A solenoid throws a ball by drawing in a steel plunger. At its rear, the magnetic field must pass from the surrounding steel tube into the plunger through an end plate.
- Datum: the plunger's axis.
- Plunger: 29.8 mm across, slides through the plate.
- A plastic coil former guides it; its neck, 34 mm across, passes through the plate.
- Steel tube: 64 mm outside, 3 mm wall, stands on the front face.
- Four M5 rods, on a 55 mm square, clamp the stack to an aluminium bulkhead behind.
- A cable guard starts 36 mm to one side of the axis.
- When the plunger falls back after a throw, the tube presses the plate onto the bulkhead with up to 3.7 kN.
- Indoor air, no coolant or water. One a year.

This plate is a piece of magnetic circuit first. Mild steel carries the field well and cuts cleanly on a laser, which suits a flat shape with five holes.

Thickness follows from the field's path. At the edge of the centre hole it crosses 3.14 x 34.4 x 6 = 648 mm², close to the plunger's own section of 697 mm². A 4 mm plate would offer only 432 mm² and choke the field there.

The hole is 34.4 mm, just enough for the former's neck, because every bit of extra gap round the plunger costs force.

Outside, a 70 mm square covers the tube and keeps 1 mm from the cable guard. The four rod holes are 5.5 mm across and have 4.75 mm of metal to the edges. Corners are rounded at 6 mm. The plate is tumbled and blackened against rust.

The part in build123d (millimetres):

```python
"""Rear yoke."""

from build123d import *

CLEAR = {3: 3.4, 4: 4.5, 5: 5.5, 6: 6.6}
YOKE = 70
YOKE_T = 6
TIE_PITCH = 55
BOBBIN_D = 34


def square(pitch):
    return [(i * pitch / 2, j * pitch / 2) for i in (1, -1) for j in (1, -1)]


def circles(d, points):
    with Locations(*points):
        Circle(d / 2, mode=Mode.SUBTRACT)


hole = BOBBIN_D + 0.4

with BuildPart() as plate:
    with BuildSketch():
        RectangleRounded(YOKE, YOKE, 6)
        circles(CLEAR[5], square(TIE_PITCH))
        circles(hole, [(0, 0)])
    extrude(amount=YOKE_T)

result = plate.part
```
